- Keeps a strapped USB power bank from sliding lengthwise under a robot's base plate. One stands at each end, and both should be the same piece.
- Datum: underside of the base, and the bank's centre line.
- Bank: 24 wide and 22 high, lying against the base.
- Plugs at the rear end: supply plug 16 × 8, centred 15 below the base; charging plug up to 11 × 8, centred 5 below. Both may be in at once.
- Base: 3 thick, with slots 9.3 × 3.2 centred 15.5 to each side.
- Pull: 35 N along the bank, acting 15 below the base.
- The floor is 36.25 below the base, and the wheel axle 37 ahead of the rear stop and 30 above the floor. The rear one should also catch the robot before it rocks back 15°.
- 400 a year, indoors.

The plugs need the middle and the bank needs something to push on, so this is a frame: a window 18 × 21, open to the base, with a 13 mm bar on each side. The bank bears on 3 mm of each bar, beside the plugs.

The 35 N pull makes 35 × 15 = 525 N mm at the base. Two glued tabs, each 9 × 3, share it at 19 MPa, below the roughly 23 MPa of thin MDF. Laser-cut 3 mm sheet is therefore enough for a straight pull; a skewed one has to be tested.

The frame reaches down to 7 mm over the floor. At the rear it lands at about 12° and works as a tail skid. Its lower corners have an 8 mm radius, so they don't dig in when the robot lands askew. The 8 mm bar below the window ties the two sides together.

The model, in CadQuery:

```python
"""Bank stop. Hangs across an end of the power bank, and bears on it beside the plugs; the origin lies on the base's underside."""

import cadquery as cq

SHEET = 3
TAB_LEAD = 0.6  # chamfer that finds the slot
WHEEL_D = 60
AXLE_Z = WHEEL_D / 2
SOCKET_W = 12.5
BELLY = AXLE_Z + SOCKET_W / 2  # underside of the base over the floor
STOP_W, STOP_TAB, STOP_Z, STOP_R = 44, 9, 7, 8  # a stop at each end of the bank; the rear one is also the tail skid
STOP_WINDOW = (18, 21)
STOP_TAB_PITCH = (STOP_W + STOP_WINDOW[0]) / 2

plate = (
    cq.Workplane("XY", origin=(0, -(BELLY - STOP_Z) / 2, 0))
    .rect(STOP_W, BELLY - STOP_Z)
    .extrude(SHEET)
    .edges("|Z and <Y")
    .fillet(STOP_R)
)
tabs = (
    cq.Workplane("XY", origin=(0, SHEET / 2, 0))
    .rarray(STOP_TAB_PITCH, 1, 2, 1)
    .rect(STOP_TAB, SHEET)
    .extrude(SHEET)
)
window = (
    cq.Workplane("XY", origin=(0, -STOP_WINDOW[1] / 2, 0))
    .rect(*STOP_WINDOW)
    .extrude(SHEET)
)

stop = plate.union(tabs).edges("|Z and >Y").chamfer(TAB_LEAD).cut(window)

result = stop
```
